A small coreless motor drives a toy quadcopter's rotor through one gear stage. Design the gear on the motor.

Heights are from the free end of the motor's shaft, toward the motor:
- Shaft: 1.0 mm steel, plain, 5 mm long. The motor's nose begins at 4.4.
- Driven gear: 82 teeth, module 0.3, 20° pressure angle, profile shift −0.25, axis 13.95 mm away. Its teeth lie between 0.9 and 2.7 at rest, and 0.4 higher in flight.
- Reduction wanted: 7.45:1.
- With the gear already on, the motor is lowered through a 4.8 mm hole in a deck whose underside is at 4.1.
- Nothing may stand past the shaft's end.
- Torque 0.75 mN·m, peak 1.05, at 34,300 rpm. It must not slip on the shaft.
- 400,000 a year; quiet running without oil.

82 / 7.45 gives 11 teeth. They are moulded in nylon PA6, which is quiet and grips a plain shaft by its own spring.

So few teeth have weak roots. A profile shift of +0.25 thickens them, and matches the other gear's −0.25, so the axes stay 13.95 mm apart. The tips are 4.0 mm across and pass the 4.8 mm hole with 0.4 mm all round. Peak torque loads a tooth with 1.05 / 1.65 = 0.64 N.

The gear is 3.4 mm long and sits flush with the shaft's end. It covers the driven teeth both at rest and in flight, with 0.3 mm to spare at the top, and it gives the press fit more length than the mesh needs.

The bore is 0.95 mm. Held to ± 0.03 mm, it is always 0.02 to 0.08 mm tight on a 1.0 mm shaft. Its upper mouth has a lead-in of 0.15 mm, where the shaft enters.

The part in CadQuery (millimetres):

```python
"""Pinion."""

import math
import cadquery as cq

MODULE = 0.3
PINION_TEETH = 11
SHIFT = 0.25
BACKLASH = 0.1
PINION_FACE = 3.4
PINION_BORE = 0.95
LEAD_IN = 0.15


def polar(r, angle):
    return r * math.cos(math.radians(angle)), r * math.sin(math.radians(angle))


def spur_outline(teeth, shift):
    """Involute teeth of 20 degrees, the first on +x."""
    pitch, alpha = MODULE * teeth / 2, math.radians(20)
    base, tip, root = pitch * math.cos(alpha), pitch + MODULE * (0.9 + shift), pitch - MODULE * (1.25 - shift)
    thick = MODULE * (math.pi / 2 + 2 * shift * math.tan(alpha)) - BACKLASH / 2

    def involute(a):
        return math.tan(a) - a

    def half(r):
        return math.degrees(thick / (2 * pitch) + involute(alpha) - involute(math.acos(min(base / r, 1))))

    def at(r, way, k):
        return polar(r, 360 * k / teeth + way * half(r))

    middle = (base + tip) / 2
    outline = cq.Workplane("XY").moveTo(*at(base, -1, 0))
    for k in range(teeth):
        outline = (
            outline.threePointArc(at(middle, -1, k), at(tip, -1, k))
            .lineTo(*at(tip, 1, k))
            .threePointArc(at(middle, 1, k), at(base, 1, k))
            .threePointArc(polar(root, 360 * (k + 0.5) / teeth), at(base, -1, (k + 1) % teeth))
        )
    return outline.close()


def make_pinion():
    return (
        spur_outline(PINION_TEETH, SHIFT)
        .extrude(PINION_FACE)
        .faces(">Z")
        .workplane(origin=(0, 0, PINION_FACE))
        .cskHole(PINION_BORE, PINION_BORE + 2 * LEAD_IN, 90)
    )


result = make_pinion()
```
